This arm lifts one end of a toy's coin tray when a cam presses its rear end down. Datum: its pivot, a 5.4 mm hub. Along the arm, which rests 5 degrees nose-down, a 2 mm clamp screw sits 11 mm ahead, a 2 mm link pin 21.5 ahead and 9.7 above, and the tray's tongue, 10.1 x 3 mm, 61 ahead, with a 1.3 mm wire to pass beside it. Level with the table, the cam's axis is 31.8 mm behind and 7 above; its finger reaches 22.5 mm and works in the arm's plane. It must lift the arm 50 degrees. A round stop, 12 mm across, centred 4.2 behind and 19.9 below, ends the swing at 54 degrees and may push back with 48 N if the head is forced. The tray adds 4 N. Between wall and link there is 6.3 mm. Make 20,000 yearly.

The flat layout suits 3 mm plywood, laser cut, which leaves 3 mm to the wall and 0.3 mm to the link.

The pivot is a hook, open downward and to the rear, with a 5.5 mm seat for the hub. Above it the arm narrows to a neck 6 mm wide, and everything that the tail carries passes there. At the stop, 48 N x 10.8 mm / 18 mm3 = 29 MPa, against about 45 for the plywood. So a hump rises 9.5 mm above the pivot to keep the neck deep, and it is cut back behind to clear the cam.

The tail reaches 20 mm. Its top edge, 5 mm above the axis, meets the cam; its heel is rounded to 4 mm where it meets the stop.

Ahead, the bar is 15 mm wide, with a lug of 6 mm radius for the link pin. A notch 2.6 mm wide above the tray's mortise lets the wire out.

CAD program (build123d, mm):

```python
"""Left arm."""

from math import cos, radians, sin
from build123d import *

def step(point, length, angle):
    """The point that lies length away in the direction angle."""
    return point[0] + length * cos(radians(angle)), point[1] + length * sin(radians(angle))


PLY = 3
SLOT_PLAY = 0.1  # across a mortise
CORNER_R = 1
TENON = 9.5
SMALL_PILOT = 1.4
ROD_HOLE = 2.3
ARM_WIDTH, ARM_NOSE, TRAY_AT = 15, -66.5, -61
LUG, LUG_R = (-21.5, 9.7), 6
HOOK_D, HOOK_MOUTH, HOOK_LIP, HOOK_LIP_R = 5.5, 2, (2.2, -5), 1.5  # the mouth is shortened to keep the neck 6 wide
HUMP, HUMP_FROM = 9.5, (-12, -6.5)
TAIL_END, TAIL_TOP, TAIL_UNDER, TAIL_ROOT, TAIL_R = 20, 5, 4, 8, 4  # the top is raised to tip the tray 45 degrees
HUMP_END = 3.8  # the hump is cut back to clear the cam's sweep
WIRE_NOTCH, WIRE_NOTCH_UP = 2.6, 2.5
CRANK_SCREW = 11
TRAY_TENON = 10


def mortises(places, length=TENON, upright=True):
    with Locations(*places):
        Rectangle(length, PLY + SLOT_PLAY, rotation=90 if upright else 0, mode=Mode.SUBTRACT)


def holes(places, d):
    with Locations(*places):
        Circle(d / 2, mode=Mode.SUBTRACT)


def panel(x0, x1, y0, y1, mode=Mode.ADD):
    with Locations(((x0 + x1) / 2, (y0 + y1) / 2)):
        Rectangle(abs(x1 - x0), abs(y1 - y0), mode=mode)


def near(sketch, *points):
    """The corners of a sketch that lie nearest to the points."""
    return [sketch.vertices().sort_by_distance((*point, 0))[0] for point in points]


def arm(sketch, tail):
    """An arm about its pivot. The hook takes the crank's hub; tail gives the corners from the hook round to the hump."""
    half, r = ARM_WIDTH / 2, HOOK_D / 2
    throat = step((0, 0), r, -90)
    Polygon((ARM_NOSE, half), (ARM_NOSE, -half), (HOOK_LIP[0], -half), HOOK_LIP, throat, (0, r), *tail,
            (HUMP_FROM[1], HUMP), (HUMP_FROM[0], half), align=None)
    fillet(near(sketch, (HOOK_LIP[0], -half), HOOK_LIP), HOOK_LIP_R)
    fillet(near(sketch, tail[-1], (HUMP_FROM[1], HUMP), (HUMP_FROM[0], half)), TAIL_R)
    holes([(0, 0)], HOOK_D)
    with Locations((ARM_NOSE, 0)):
        Circle(half)
    with Locations((LUG[0], LUG[1] / 2)):
        SlotCenterToCenter(LUG[1], 2 * LUG_R, rotation=90)
    holes([LUG], ROD_HOLE)
    holes([(-CRANK_SCREW, 0)], SMALL_PILOT)
    mortises([(TRAY_AT, 0)], TRAY_TENON, upright=False)
    panel(TRAY_AT - WIRE_NOTCH / 2, TRAY_AT + WIRE_NOTCH / 2, 0, WIRE_NOTCH_UP, Mode.SUBTRACT)
    holes([(TRAY_AT, WIRE_NOTCH_UP)], WIRE_NOTCH)


mouth, heel, tip = (HOOK_MOUTH, HOOK_D / 2), (TAIL_END, -TAIL_UNDER), (TAIL_END, TAIL_TOP)
with BuildPart() as part:
    with BuildSketch() as sketch:
        arm(sketch, [mouth, (TAIL_ROOT, -TAIL_UNDER), heel, tip, (TAIL_ROOT, TAIL_TOP), (HUMP_END, HUMP)])
        fillet(near(sketch, heel), TAIL_R)
        fillet(near(sketch, mouth, tip), CORNER_R)
    extrude(amount=PLY)

result = part.part
```
